At both ends of its 1,250 mm travel, a torch carriage must run against a polyurethane buffer and not into the gantry's uprights. We want one block on the carriage that meets both buffers.

It sits on the rear face of the carriage's plate, which moves along a beam 16 mm away. Two M5 screws come through the plate 26 mm apart, at x = -52 and -26 from the plate's middle, and stand 11 mm out of its rear face.

The buffers are round, 12 mm in diameter, and fixed to the beam at the height of these screws. Their axes point at the plate and are 1,306 mm apart, at x = -691 and 615 from the beam's middle. They fill the gap from 3.5 to 13.5 mm off the plate. The lower rollers reach to 20 mm below the screws' line.

The worst push comes when the carriage, about 6 kg, hits a buffer at its full 150 mm/s while the drive still pushes with 100 N (1.2 N m on a 12 mm radius). The buffer's wall is 2 mm thick and yields by about 0.5 mm, so we count on 500 N. Volume: 500 a year.

The block's length sets the travel. Between the buffers' near sides there are 1,306 - 12 = 1,294 mm, and 1,250 mm of travel leaves 44 mm for the block. It lies from x = -60 to -16, so each end meets its buffer when the carriage is 625 mm from the middle.

A plain bar does this: 6061 aluminium, 12 x 16 mm, sawn, tapped in a jig, tumbled and anodised.

- **Thickness:** 12 mm leaves 4 mm to the beam and covers 8.5 of the buffer's 10 mm. The screws' 11 mm are all in thread, and their ends stay inside.
- **Height:** 16 mm is 2 mm more than the buffer on each side, and ends 12 mm above the lower rollers.
- **Screws:** both M5 threads go right through. The carriage brings 0.5 × 6 × 0.15² = 0.07 J and the drive adds 100 N × 0.5 mm = 0.05 J; stopped in 0.5 mm, that peaks at 2 × 0.12 / 0.0005 = 480 N, or roughly the 500 N. They act about 8 mm from the plate and try to tip the block, which adds only 500 × 8 / 26 = 154 N to a screw that clamps with several kN.

The part in CadQuery (millimetres):

```python
"""Stop dog."""

import cadquery as cq

DOG_X0, DOG_X1, DOG_T, DOG_H, DOG_SCREWS = -60, -16, 12, 16, (-52, -26)

dog = (
    cq.Workplane("XZ")
    .moveTo((DOG_X0 + DOG_X1) / 2, 0)
    .rect(DOG_X1 - DOG_X0, DOG_H)
    .pushPoints([(x, 0) for x in DOG_SCREWS])
    .circle(5 / 2)
    .extrude(-DOG_T)
)

result = dog
```
